A thumb-operated lever latches a GB/T charging gun; it rocks 3.5° on a 4 mm pin, which is the datum, with x toward the hand and y up, in mm. It hooks behind a 4 mm catch pin at (-109, -5.8) and must ride over it on insertion, passes a slot 13 wide (y -3.6 to 9.4) between x = -95 and -83, has a lock bolt slid under it, its top at (46.5, -12.1), works a switch whose case spans x = 50 to 70 from y = 4.7 upward, sits on a spring of 6.4 inside diameter at x = 69, and is pressed at x = 99 through a 29 x 19 opening in a hood whose top is at y = 22. Locked, it must stand 200 N under the hook or on the button, outdoors, and 1000 are needed a year.

Hook, toe, spring stud and thumb button all sit on one 235 mm lever with changing depth. Investment casting makes them in one piece; stainless 304 needs no coat against rain. The 4.1 mm pivot bore is reamed afterwards, and the lever is blackened.

The hook overlaps the catch pin by 4.7 mm. At 3.5° it rises about 6.8 mm and clears it; a ramp in front lifts it on insertion.

The lever is 12 mm wide and 7 mm deep in the front slot, where its swing needs nearly all the height left. Toward the pivot the back rises to 11.5 mm, which keeps the stress from 200 N under the hook near 80 MPa along the arm. Behind, it falls to 7 mm at x = 46, clear of the switch's case.

The toe stops 0.2 mm above the lock bolt. With 200 N on the button, the lever bends there to 200 x 52.5 / 98 = 107 MPa. The button is a cup with walls of about 2 mm, so the casting has no thick lump there.

The model, in build123d:

```python
"""Latch lever. A stainless investment casting, about its pivot: the hook at the front has a ramp that rides over the catch, the toe stands over the lock's bolt, the button at the back is a cup."""

from build123d import *

DRAFT = 0.5
LEVER_PIVOT = (95, 29)
LEVER_W = 12
LEVER_H = 7
LEVER_BORE = 4.1
LEVER_WALL = 2
LEVER_HUB, LEVER_SPINE = 11, (-76, 8, 8, 46)  # its back rises over the pivot: from, half the crest's length, height, to
BUTTON_X, BUTTON_L, BUTTON_W, BUTTON_TOP = 194, 26, 18, 56
CATCH = (-14, 23.2)
SPRING_X = 164
LOCK_AT = (117, 14.2)
LOCK_NOSE = (6, 5.4, 6)
TOE_X, TOE, TOE_PLAY = 141.5, (4, 8), 0.2
UP = (Align.CENTER, Align.CENTER, Align.MIN)
X, Y, Z = Vector(1, 0, 0), Vector(0, 1, 0), Vector(0, 0, 1)


def at(origin, z=Z, x=None):
    """A place whose z axis (and x axis) point the given ways."""
    z = Vector(z)
    return Plane(Vector(origin), x_dir=Vector(x) if x is not None else (Y if abs(z.X) > 0.5 else X), z_dir=z).location


def corners(w, h, x=0, y=0):
    return [(x - w / 2, y - h / 2), (x + w / 2, y - h / 2), (x + w / 2, y + h / 2), (x - w / 2, y + h / 2)]


def outline(points):
    return Face(Wire.make_polygon([Vector(p) for p in points]))


def drill(spots, d, plane=Plane.XY, reach=2500):
    """Round holes square to the plane, as far as reach to both sides of it."""
    discs = [plane * Pos(*spot) * Face(Wire.make_circle(d / 2)) for spot in spots]
    extrude(Sketch(discs), amount=reach, both=True, mode=Mode.SUBTRACT)


def rounded(w, h, r):
    face = outline(corners(w, h))
    return face.fillet_2d(r, face.vertices()) if r else face


def drafted(faces, plane, z0, z1, mode=Mode.ADD, draft=DRAFT):
    """Outlines carried from z0 to z1, narrowing by the draft."""
    for face in faces:
        start = plane.offset(z0) * face
        way = plane.z_dir * (z1 - z0)
        extrude(start if start.normal_at().dot(way) > 0 else -start, amount=way.length, taper=draft, mode=mode)


h, hook, wall, (front, crest, spine, back) = LEVER_H / 2, CATCH[0] - 2.3 - LEVER_PIVOT[0], LEVER_WALL, LEVER_SPINE
button, top, sole = BUTTON_X - LEVER_PIVOT[0], BUTTON_TOP - LEVER_PIVOT[1], Plane((0, -h, 0), X, Y)
with BuildPart() as lever:
    with BuildSketch():
        Polygon((hook - 11.5, h - 2), (hook - 12, -h), (hook - 2, -h - 5), (hook - 0.05, -h - 5), (hook, -h), (button, -h), (button, h),
                (back, h), (crest, spine), (-crest, spine), (front, h), (hook - 8, h), align=None)
        Circle(LEVER_HUB / 2)
    extrude(amount=LEVER_W / 2, both=True)
    drafted([Pos(button, 0) * rounded(BUTTON_L, BUTTON_W, 4)], sole, 0, top + h)
    fillet(lever.edges().group_by(Axis.Y)[-1], 3)
    drafted([Pos(button, 0) * rounded(BUTTON_L - 2 * wall, BUTTON_W - 2 * wall, 2)], sole, 0, top + h - wall, Mode.SUBTRACT)
    fillet(lever.edges().filter_by_position(Axis.Y, top - wall - 0.1, top - wall + 0.1), 1)
    drafted([Pos(TOE_X - LEVER_PIVOT[0], 0) * rounded(*TOE, 0.5)], sole, 0, LOCK_AT[1] + LOCK_NOSE[1] / 2 + TOE_PLAY + h - LEVER_PIVOT[1])
    with Locations(at((SPRING_X - LEVER_PIVOT[0], -h, 0), -Y)):
        Cone(2.8, 2.4, 3, align=UP)  # guides the spring
    drill([(0, 0)], LEVER_BORE)  # reamed in a jig that locates on hook and toe

result = lever.part
```
